Each side of a robot's forearm has an open pocket with plugs, leads or a belt in it, and one and the same part should close both sides, so 800 a year. The pocket's flat rim is 10 mm wide; outside it has two half-circles of 58 mm radius, 154.5 mm apart, joined by straight sides. From the first centre, M3 threads lie at 0, 77.25 and 154.5 mm along and 53 mm to either side. The contents stand up to 11 mm past the rim. A foam gasket 1.5 mm thick, with a notch 5.6 mm wide from each screw out to its edge, goes between and should be squeezed to 1 mm; the workshop is dry, but a 1 mm wire must not get in.

Eight hundred equal shells a year with six screw seats each justify a mould, and ABS is tough enough for knocks from tools and parts. The outline follows the rim and is symmetric about its long axis, so one shape fits both sides.

The cover is 14 mm high, with a 3 mm top and 3.3 mm sides. With the gasket's 1 mm that leaves 12 mm above the rim, for contents of 11. The sides lean in by 1.5 mm over the height for release, and the top edge is rounded by 4.5 mm.

The M3 heads sit in notches that open outward, on 4 mm of plastic. Under each screw a 1 mm foot stands on the metal rim and fixes the foam's squeeze. The gate is on an upright land on one long side, between two screws, clear of the feet.

The model, in CadQuery:

```python
"""Forearm cover. The origin is at the first centre, and z points outward.
z = 0 is the cover's lower edge, 1 mm above the metal rim on which its feet stand."""

import math
import cadquery as cq

DRAFT = math.tan(math.radians(1.1))  # upright cast and moulded walls lean by this
COVER_WALL = 3
COVER_SEAT = 4
GASKET_GAP = 1
BOSS_WALL, NOTCH_R = 2.4, 4.2  # the boss and the notch of a cover's screw
GATE_W, GATE_T = 8, 1.5  # a cover's edge gate
FOOT_R = 2.6
POD_R = 58
POD_L = 154.5
POD_COVER_H = 14
POD_SCREWS = [(x, side * (POD_R - 5)) for x in (0, POD_L / 2, POD_L) for side in (1, -1)]
POD_GATE = (0.75 * POD_L, -POD_R)
CLEARANCE = 3.4
REACH = 15  # how far the notches, bosses and feet run outward from their screws
PADS = [(x, y + math.copysign(REACH / 2, y)) for x, y in POD_SCREWS]


def notches(wall):
    """The notches that screw heads sit in; with a wall, the bosses round them."""
    r = NOTCH_R + wall
    top = r + 60 * DRAFT
    z0 = -5 if wall else COVER_SEAT
    out = cq.Workplane("XY")
    for x, y in PADS:
        out = out.add(
            cq.Workplane("XY", origin=(x, y, z0))
            .slot2D(REACH + 2 * r, 2 * r, 90)
            .workplane(offset=60 - z0)
            .slot2D(REACH + 2 * top, 2 * top, 90)
            .loft(ruled=True)
        )
    return out.combine()


def forearm_cover_body(wall):
    r = POD_R - wall
    top = r - 1.5
    return (
        cq.Workplane("XY", origin=(POD_L / 2, 0, -wall))
        .slot2D(POD_L + 2 * r, 2 * r)
        .workplane(offset=POD_COVER_H)
        .slot2D(POD_L + 2 * top, 2 * top)
        .loft(ruled=True)
        .faces(">Z").edges().fillet(4.5 - wall)
    )


# there the leaning wall has an upright land, on which the gate is cut off flush
land = (
    cq.Workplane("XY")
    .box(GATE_W + 2, COVER_WALL / 2, GATE_T + 1, centered=(True, False, False))
    .translate((*POD_GATE, 0))
)

# Each screw clamps a foot, which sets the gasket's squeeze.
under = (
    cq.Workplane("XY", origin=(POD_L / 2, 0, -GASKET_GAP))
    .slot2D(POD_L + 2 * POD_R, 2 * POD_R)
    .extrude(GASKET_GAP)
)
feet = (
    cq.Workplane("XY", origin=(0, 0, -GASKET_GAP - 1))
    .pushPoints(PADS)
    .slot2D(REACH + 2 * FOOT_R, 2 * FOOT_R, 90)
    .extrude(GASKET_GAP + 2)
    .intersect(under)
)

screw_holes = (
    cq.Workplane("XY", origin=(0, 0, COVER_SEAT))
    .pushPoints(POD_SCREWS)
    .circle(CLEARANCE / 2)
    .extrude(-(COVER_SEAT + GASKET_GAP))
)

outside = forearm_cover_body(0).union(land).union(feet).cut(notches(0)).cut(screw_holes)
room = forearm_cover_body(COVER_WALL).cut(notches(BOSS_WALL))

result = outside.cut(room)
```
